This part joins a pump's hand lever to its plunger. Datum: the horizontal pivot axis; the wall is behind, the tank above.
- Pivot pin 7.96 mm, between cheeks 16.2 mm apart.
- Plunger: vertical, its axis 13 mm behind the pivot. Its flat end, 11 mm across on a 12 mm tail, is 4.75 mm above the pivot at rest and must be pushed up 12.2 mm. A spring holds it against this part.
- Rest pad above the lever, 10.5 to 13.5 mm in front of the pivot. Its face lies 8 mm from the pivot and rises 12.5° toward the front.
- Lever rod: steel, 9.525 mm, pointing straight at the pivot; its bend starts 41.5 mm out. It must neither turn nor pull out.
- Worst case: 150 N at 142 mm on the lever, or 1.8 kN at the plunger.
- Greased; 10,000 a year.

A round nose of 8 mm radius, centred 15 mm from the pivot, pushes the plunger. Swinging from 12.5° on one side to 36.9° on the other gives 15 × (0.216 + 0.600) = 12.2 mm. The nose centre stays within 2 mm of the plunger's axis.

At 1.8 kN the contact pressure is √(1,775 × 115,000 / (π × 11 × 8)) = 860 MPa, too much for soft steel. So the block is case-hardened 16MnCr5. Its outline of lines and arcs is milled from flat bar, and the pivot hole is ground after hardening.

The block is 16 mm thick, 0.2 mm less than the slot, and its shank is 16 mm wide, so its flank meets the rest pad. A hollow beside the nose clears the plunger's tail.

The rod stands in a reamed socket, 9.6 mm wide and 21 mm deep, with 3.2 mm of wall. Two 3 mm cross holes for spring pins run parallel to the pivot, along the rod's neutral axis.

The model, in build123d:

```python
"""Cam block. The pivot axis is Y, through the origin; Z points out along the rod, and -X is the upper side, toward the tank."""

from math import cos, radians, sin, sqrt
from build123d import *

PIVOT_HOLE = 8
BLOCK = 16
BLOCK_TOP = 39
NOSE_ARM, NOTCH_R, NOTCH_ANGLE = 15, 8, 34
SOCKET_D, SOCKET_L, SOCKET_CSK = 9.6, 21, 11  # reamed; the rod stands on its floor
SPRING_PIN_D = 3
SPRING_PINS_DOWN = (7.5, 15.5)


def polar(r, angle):
    return r * cos(radians(angle)), r * sin(radians(angle))


DOWN = (Align.CENTER, Align.CENTER, Align.MAX)
NOTCH = (-polar(BLOCK / 2 + NOTCH_R, NOTCH_ANGLE)[0], polar(BLOCK / 2 + NOTCH_R, NOTCH_ANGLE)[1] - NOSE_ARM)

half = BLOCK / 2
nose_end = (-polar(half, NOTCH_ANGLE)[0], polar(half, NOTCH_ANGLE)[1] - NOSE_ARM)
notch_end = (-half, NOTCH[1] + sqrt(NOTCH_R**2 - (NOTCH[0] + half) ** 2))
with BuildPart() as block:
    with BuildSketch(Plane.XZ):
        with BuildLine():
            Polyline(notch_end, (-half, BLOCK_TOP), (half, BLOCK_TOP), (half, -NOSE_ARM))
            nose = TangentArc((half, -NOSE_ARM), nose_end, tangent=(0, -1))
            TangentArc(nose_end, notch_end, tangent=nose % 1)  # clears the plunger's tail
        make_face()
    extrude(amount=half, both=True)
    Cylinder(PIVOT_HOLE / 2, BLOCK, rotation=(90, 0, 0), mode=Mode.SUBTRACT)
    with Locations((0, 0, BLOCK_TOP)):
        Cylinder(SOCKET_D / 2, SOCKET_L, align=DOWN, mode=Mode.SUBTRACT)
        Cone(0, SOCKET_CSK / 2, SOCKET_CSK / 2, align=DOWN, mode=Mode.SUBTRACT)
    with Locations([(0, 0, BLOCK_TOP - down) for down in SPRING_PINS_DOWN]):
        Cylinder(SPRING_PIN_D / 2, BLOCK, rotation=(90, 0, 0), mode=Mode.SUBTRACT)

result = block.part
```
